Two battery packs stand in a row inside the moving belt of a tracked robot. Design the removable cover that holds them in place and keeps the belt off them. It comes off by hand, often with muddy gloves.

From the middle of the row, at the packs' outer faces:
- the packs reach from 5 to 132 mm on both sides, and 56 mm up and down;
- each pack is pushed onto a plug at the middle, and must not creep off it; a drop pulls with about 41 N per pack;
- between the packs is a post with two M4 threads, 20 mm up and down, for thumb screws with 3.5 mm heads;
- the belt's guide lugs pass 62 mm up and down, between 14 and 19.5 mm inboard;
- a shelf under the packs ends 21 mm inboard;
- nothing may stand out more than 8 mm.

20 a year.

It is a shallow tray, turned on its side and pushed over both packs. For 20 a year I print it in PA12, which bends rather than cracks when a stone hits it.

The wall is 2.7 mm thick. With the screw heads it stands out 6.2 mm of the 8 allowed.

The rim reaches 20.7 mm inboard, past the whole band where the lugs run and 0.3 mm short of the shelf. It lies 0.3 mm off the packs, so its outside is at 59 mm and the lugs clear it by 3 mm.

The end walls stand 0.2 mm from the packs. A plug is engaged over several millimetres, so it can't come loose. Only the corners are needed for that, so the middle of each end is cut away. Two large windows in the face save more material.

The rim's inner edge has a 1.5 mm chamfer, which finds the packs when the guard is pushed on. Two 4.5 mm holes take the thumb screws.

The part in FreeCAD (millimetres):

```python
"""Battery guard. X runs aft from the middle post and Y up from the packs' middle; Z = 0 bears on the packs."""

import FreeCAD as App
import Part
from FreeCAD import Vector

HULL_X, PLATE_T = 123, 5
PLATE_X = HULL_X + PLATE_T
PLATE_BOTTOM_Z = 32
SHELF_W = 46
SHELF_T = 3
SHELF_Z = PLATE_BOTTOM_Z + SHELF_T
PACK_L = 127
PACK_H = 112
PACK_T = 62
PACK_GAP = 10
CRADLE_T = 5
CRADLE_PLAY = 0.3
PACK_X, PACK_Z = PLATE_X + CRADLE_T, SHELF_Z + PACK_H / 2
GUARD_T, GUARD_STOP, THUMB_SCREWS_Z = 2.7, 24, (PACK_Z - 20, PACK_Z + 20)
CLEARANCE = {3: 3.4, 4: 4.5, 5: 5.5}


def span(x0, x1, y0, y1, z0, z1, r=0):
    """A block on a rectangle between its edges, from z0 up to z1."""
    block = Part.makeBox(x1 - x0, y1 - y0, z1 - z0, Vector(x0, y0, z0))
    if r:
        upright = [e for e in block.Edges if abs(e.Vertexes[0].Z - e.Vertexes[1].Z) > 1e-4]
        block = block.makeFillet(r, upright)
    return block


GUARD_X = PACK_X + PACK_T

end, top, reach = PACK_GAP / 2 + PACK_L + 0.2, PACK_H / 2 + CRADLE_PLAY, GUARD_X - PLATE_X - SHELF_W - CRADLE_PLAY
guard = span(-end - GUARD_T, end + GUARD_T, -top - GUARD_T, top + GUARD_T, -reach, GUARD_T, r=GUARD_T + 2)
# its flanges lie between the packs and the belt's lugs, and its corners keep the packs on their plugs
guard = guard.cut(span(-end, end, -top, top, -reach, 0, r=2))
rim = [
    e
    for e in guard.Edges
    if e.BoundBox.ZMax < -reach + 0.1
    and max(abs(e.BoundBox.XMin), abs(e.BoundBox.XMax)) < end + 1
    and max(abs(e.BoundBox.YMin), abs(e.BoundBox.YMax)) < top + 1
]
guard = guard.makeChamfer(1.5, rim)

openings = [
    span(end - 4, end + 10, GUARD_STOP - top, top - GUARD_STOP, -reach, GUARD_T),
    span(20, end - 18, 14 - top, top - 14, -reach, GUARD_T, r=10),
]
for opening in openings:
    guard = guard.cut(opening)
    guard = guard.cut(opening.rotated(Vector(0, 0, 0), Vector(0, 0, 1), 180))
for z in THUMB_SCREWS_Z:
    guard = guard.cut(Part.makeCylinder(CLEARANCE[4] / 2, GUARD_T, Vector(0, z - PACK_Z, 0)))

result = guard
Part.show(result)
```
